Children from three years screw this nut onto toy bolts with their fingers, and tighten it with a toy spanner. The bolt's thread is right-handed, 12 mm across, with a 3 mm pitch, 60 degree flanks, a depth of 1.3 mm and flats of 0.75 mm. The nut bears on panels and strips with 13 mm holes, and must work either way up. Neighbouring holes are 42 mm apart, and two nuts may sit side by side. The spanner's ring and open mouth are both made for a hexagon, 23 mm wide between the flats; its arm is 110 mm. An adult pulling 30 N there can load the thread with about 770 N, at a friction of 0.25. It lives indoors, gets dropped and mouthed, and 180,000 a year are needed.

The spanner asks for a hexagon: 22 mm across flats leaves 1 mm of play, enough for a child to slip it on. Beech is hard enough for the thread. At this volume the quickest blank is a slice of hexagon moulding, 12 mm thick, which is then drilled, threaded and countersunk on the lathe.

A 10 mm bore gives 1 mm of overlap with the bolt's ridges, and 0.6 mm of play on the diameter. Both faces are countersunk to 13.5 mm, so either can go first and the bolt starts easily. About 2.8 full turns remain between the countersinks. They offer some 200 mm² in shear, and 770 N gives 3.8 MPa. The bearing face has about 220 mm², or 3.5 MPa on the panel.

Between thread and flats the wall is 4.7 mm. Tumbling rounds the edges, to 1 mm at the six corners and 0.7 mm round the faces, and a thin coat of paint finishes the nut.

CAD program (CadQuery, mm):

```python
"""Play nut."""

from math import cos, radians, tan
import cadquery as cq

FINE_EDGE = 1
EASED = 0.7  # radius that tumbling leaves round both faces
THREAD_D, LEAD = 12, 3  # a coarse 60 degree thread, as wood needs
THREAD_DEPTH, THREAD_FLAT = 1.3, 0.75  # crest and root are flat for a quarter of the pitch, on bolt and nut
THREAD_GRIP = 1  # by which their ridges overlap; this leaves 0.6 of play on the diameter
NUT_AF, NUT_T, NUT_SINK = 22, 12, 13.5


def cut_thread(body, d, top, bottom, inside=False):
    """A right-hand play thread; its groove ends on the +x side at z = top, and runs out below bottom."""
    crest, way = (d / 2 - THREAD_GRIP, 1) if inside else (d / 2, -1)
    root, clear = crest + way * THREAD_DEPTH, crest - way * 0.1
    half = THREAD_FLAT / 2 + abs(clear - root) * tan(radians(30))
    turn = (
        cq.Workplane("XZ")
        .polyline([(root, -THREAD_FLAT / 2), (clear, -half), (clear, half), (root, THREAD_FLAT / 2)])
        .close()
        .sweep(cq.Wire.makeHelix(LEAD, LEAD, crest), isFrenet=True)
    )
    for i in range(int((top - bottom) / LEAD) + 2):
        body = body.cut(turn.translate((0, 0, top - (i + 1) * LEAD)))
    return body


def bore_and_thread(body, d, length, *faces):
    """A nut's thread, right through, with a countersink in each of these faces."""
    for face in faces:
        body = body.faces(face).workplane().cskHole(d - 2 * THREAD_GRIP, NUT_SINK, 90)
    return cut_thread(body, d, length + LEAD, 0, inside=True)


nut = (
    cq.Workplane("XY")
    .polygon(6, NUT_AF / cos(radians(30)))
    .extrude(NUT_T)
    .edges("|Z")
    .fillet(FINE_EDGE)
    .faces("<Z or >Z")
    .edges()
    .fillet(EASED)
)

result = bore_and_thread(nut, THREAD_D, NUT_T, ">Z", "<Z")
```
